- Clamps the outer ring of a 10 x 19 x 7 mm bearing in an aluminium housing, so that it cannot shift and add to a screw shaft's end play.
- The housing has an M20 x 1 thread, 5 mm deep from its face; the bearing starts 3.5 mm below that face. Nothing may stand out of the housing.
- Only the bearing's outer ring may be touched: its face runs from 17 to 18.4 mm in diameter.
- A shaft 12.5 mm in diameter turns in the middle at up to 3,000 rpm. It is fitted later, so the middle is open during tightening.
- Thrust on the clamped ring: 565 N, from a stalled motor.
- 1,000 a year.

With the middle open during tightening, the tool can go through the ring itself. A hexagon 14.1 mm across flats takes a standard 14 mm key, and the opening leaves almost 0.9 mm a side round the 12.5 mm shaft. Pin holes or slots would need a special spanner.

The ring is 3.5 mm thick, so it ends flush with the housing. Its bearing face has a 0.6 mm chamfer and still covers the outer ring's whole face, from 17 to 18.4 mm in diameter, without touching the inner ring. Tightened to 6 N m, with threadlocker on the thread so that it cannot work loose, it clamps with roughly 6 / (0.2 × 0.020) = 1.5 kN, well over the 565 N thrust.

It is turned from free-cutting steel, with thread and bearing face in one chucking so that the face is square to the thread. The hexagon is broached through a 14.25 mm bore, so the broach cuts only the corners.

CAD program (FreeCAD, mm):

```python
"""Bearing retainer. A threaded ring with a hexagon through it; its top bears on the outer ring."""

import math

import FreeCAD as App
import Part
from FreeCAD import Vector

RETAINER_D = 20
RETAINER_T = 3.5
RETAINER_EDGE = 0.6
RETAINER_AF, RETAINER_BORE = 14.1, 14.25  # for a 14 mm hex key

retainer = Part.makeCylinder(RETAINER_D / 2, RETAINER_T)
top_edges = [e for e in retainer.Edges if abs(e.CenterOfMass.z - RETAINER_T) < 1e-6]
retainer = retainer.makeChamfer(RETAINER_EDGE, top_edges)

bore = Part.makeCylinder(RETAINER_BORE / 2, RETAINER_T)

corner_r = RETAINER_AF / 2 / math.cos(math.radians(30))
corners = [
    Vector(corner_r * math.cos(math.radians(60 * i)), corner_r * math.sin(math.radians(60 * i)), 0)
    for i in range(6)
]
hexagon = Part.Face(Part.makePolygon(corners + [corners[0]])).extrude(Vector(0, 0, RETAINER_T))

retainer = retainer.cut(bore).cut(hexagon)

result = retainer
Part.show(result)
```
